Inside a pool cleaner's gearbox, this wheel turns the output shaft, forward or backward, as one or the other of two swinging pinions comes into mesh.

Datum: the shoulder on the 8 mm shaft. From there a flat, 2.6 mm from the axis, runs to 8.7 mm. A housing rib stands at −0.4 mm at its top and, through its draft, at −0.2 mm where it is 15 mm below the shaft's axis; the shaft's bush ends at 9.0 mm. The drive gear's flat face turns at −0.2 mm and reaches to 6.5 mm from the shaft's axis. Both pinions have 21 teeth of module 1 without shift, lie between 0.2 and 7.8 mm, and mesh at 24.5 mm from the shaft.

In a stall the teeth carry 109 N, either way round. Normal speed is 12.8 rpm. The shaft is pushed in from outside while the wheel is held in mesh, so nothing can be pressed on. Strained pool water, no grease. Quantity: 40,000 a year.

24.5 mm between centres and 21 teeth on the pinion give 28 teeth of module 1. The wheel is moulded in acetal, which runs wet against the pinions.

The stall load makes 109 N × 14 mm = 1.5 N m, and a D-shaped bore has to pass it to the shaft. I run the wheel along the whole 8.7 mm of the flat: the teeth are 7.6 mm wide, and a 12.8 mm hub carries on for another 1.1 mm. The bore has 0.12 mm of slip and bevelled mouths, so the shaft slides through while the wheel is held. The bevels leave the bore's flat 5.9 mm long at full width, and 8.2 mm at its edges, where it drives. Once in, the wheel has 0.3 mm to spare before the bush and 0.2 mm before the drive gear's face; the rib's draft brings it as near to the lowest teeth. Spur teeth give no side thrust, so the wheel can brush the drive gear or the rib but doesn't press on them.

The load comes from both directions, so every root is fully rounded. A ring-shaped pocket from the outer face keeps the sections even for moulding: a 2.5 mm web, about 2.4 mm round the bore (3.8 mm at its flat) and 2.4 mm under the teeth.

The model, in CadQuery:

```python
"""Output wheel."""

import math
import cadquery as cq


def polar(r, angle):
    return r * math.cos(math.radians(angle)), r * math.sin(math.radians(angle))


WALL = 2.5
SLIP = 0.12  # on the diameter of a wheel that is keyed by a flat and shut in along its shaft
BUSH_LENGTH = 10
WHEEL_TEETH = 28
DEDENDUM, ROOT_ROUND = 1.35, 0.6  # in modules: the gearbox's teeth have full round roots of that height
IDLER_WIDTH = 7.6
OUTPUT_D = 8
OUTPUT_FLAT = 2.6
OUTPUT_SHOULDER = 39.2
OUTPUT_BUSH_X = 58.2
OUTPUT_WHEEL_END = OUTPUT_BUSH_X - BUSH_LENGTH - 0.3


def teeth(count, width, module=1, addendum=1, backlash=0.1):
    """A spur gear of 20 degrees, one tooth on +x, its teeth thinned by backlash; one arc joins each flank to the next."""
    angle, pitch = math.radians(20), module * count / 2
    base, tip, root = pitch * math.cos(angle), pitch + module * addendum, pitch - module * DEDENDUM
    start = max(base, root + module * ROOT_ROUND)
    middle = start + 0.4 * (tip - start)

    def flank(r, way, k):
        roll = math.acos(base / max(r, base))
        half = (math.pi / 2 - backlash / module) / count + math.tan(angle) - angle - math.tan(roll) + roll
        return polar(r, 360 * k / count + way * math.degrees(half))

    outline = cq.Workplane("XY").moveTo(*flank(start, 1, -1))
    for k in range(count):
        outline = (
            outline.threePointArc(polar(root, 360 * (k - 0.5) / count), flank(start, -1, k))
            .threePointArc(flank(middle, -1, k), flank(tip, -1, k))
            .lineTo(*flank(tip, 1, k))
            .threePointArc(flank(middle, 1, k), flank(start, 1, k))
        )
    return outline.close().extrude(width)


def lathe(points):
    """A (radius, height) outline, revolved about Z."""
    return cq.Workplane("XZ").polyline(points).close().revolve(360, (0, 0, 0), (0, 1, 0))


def dish(r0, r1, face, floor):
    """A ring-shaped pocket that leaves a wheel its hub, web and rim."""
    lean = 0.1 * abs(face - floor)
    ring = lathe([(r0, face), (r0 + lean, floor), (r1 - lean, floor), (r1, face)])
    return ring.faces("<Z").edges().fillet(0.6)


def flat_bore(d, flat, length, play=SLIP):
    """A D-shaped bore for a shaft with a flat, with a lead-in at both ends."""
    r, flat = (d + play) / 2, flat + play / 2
    chord = math.sqrt(r * r - flat * flat)
    bore = (
        cq.Workplane("XY")
        .moveTo(flat, chord)
        .threePointArc((-r, 0), (flat, -chord))
        .close()
        .extrude(length)
    )
    mouth, lead, depth = (d - 1.8) / 2, 1.2, 1.4
    lead_in = lathe([(0, 0), (mouth + lead, 0), (mouth, lead), (mouth, depth), (0, depth)])
    return bore, lead_in, lead_in.mirror("XY", (0, 0, length / 2))


length = OUTPUT_WHEEL_END - OUTPUT_SHOULDER

result = (
    teeth(WHEEL_TEETH, IDLER_WIDTH)
    .cut(dish(6.5, 10.3, IDLER_WIDTH, WALL))
    .union(cq.Workplane("XY", origin=(0, 0, IDLER_WIDTH)).circle(12.8 / 2).extrude(length - IDLER_WIDTH))
)
for tool in flat_bore(OUTPUT_D, OUTPUT_FLAT, length):
    result = result.cut(tool)
```
